A turntable on a four-wheeled cart carries parts of up to 100 kg into a blasting chamber. At each end of the cart's frame a cross member joins the axle to two lengthwise tubes. Design that member.

Datum: its middle, on the underside. The 20 mm axle runs along the underside, with wheels centred at ±275 mm and their hubs' inner faces at ±254. The lengthwise tubes are 40 mm square, level with the member, and butt against one side at ±80. Allow 5 mm at each end for a closure. The turntable passes 75 mm above the datum.

With the load's centre 300 mm out on the diagonal, the worst wheel carries 981 N x 0.92 x 0.89 + 100 N for the cart = 0.9 kN. The outer member also takes the drawbar, pulled with 200 N, and two stop buffers.

Slurry must stay out of the frame. Two per cart, 100 a year.

I saw this from 40 x 40 x 2 stainless box section. It is as deep as the lengthwise tubes, so they lie flush with it and can be welded all round. Their upright walls butt on its flat side. Their top and bottom walls end over its rounded corners, where the weld must fill a gap that opens from 0.5 mm inside to 4 mm outside.

The worst wheel bends it over the 195 mm from the wheel to the nearer lengthwise tube: 0.9 kN x 0.195 m = 176 N m. On 3.5 cm³ that is about 50 MPa, even without the axle's help.

It is 490 mm long. With a 5 mm closure at each end it measures 500, which leaves 4 mm to either wheel hub.

One side has two 4 mm holes at ±80, where the lengthwise tubes are welded on. Those tubes are shut at both ends, and the hot air needs a way out. It escapes into this member, whose own ends are closed only after welding. The joints cover the holes, so no slurry gets in. Turned round, the same piece serves the other end.

The model, in CadQuery:

```python
"""Cart cross tube."""

import cadquery as cq

SHEET = 2  # the tube's wall, and the inside radius of its corners
WELD_VENT = 4  # lets the hot air out of a tube that is welded shut at both ends
CART_TUBE, CART_W, CART_SPINE = 40, 490, 80


def box_tube(width, height, length):
    """Box section along x, lying on z = 0."""
    outer = (
        cq.Workplane("XY", origin=(0, 0, height / 2))
        .box(length, width, height)
        .edges("|X")
        .fillet(2 * SHEET)
    )
    inner = (
        cq.Workplane("XY", origin=(0, 0, height / 2))
        .box(length, width - 2 * SHEET, height - 2 * SHEET)
        .edges("|X")
        .fillet(SHEET)
    )
    return outer.cut(inner)


# the long tubes vent into this one, and take in no slurry
vents = (
    cq.Workplane("XZ", origin=(0, CART_TUBE / 2, CART_TUBE / 2))
    .pushPoints([(-CART_SPINE, 0), (CART_SPINE, 0)])
    .circle(WELD_VENT / 2)
    .extrude(SHEET)
)

result = box_tube(CART_TUBE, CART_TUBE, CART_W).cut(vents)
```
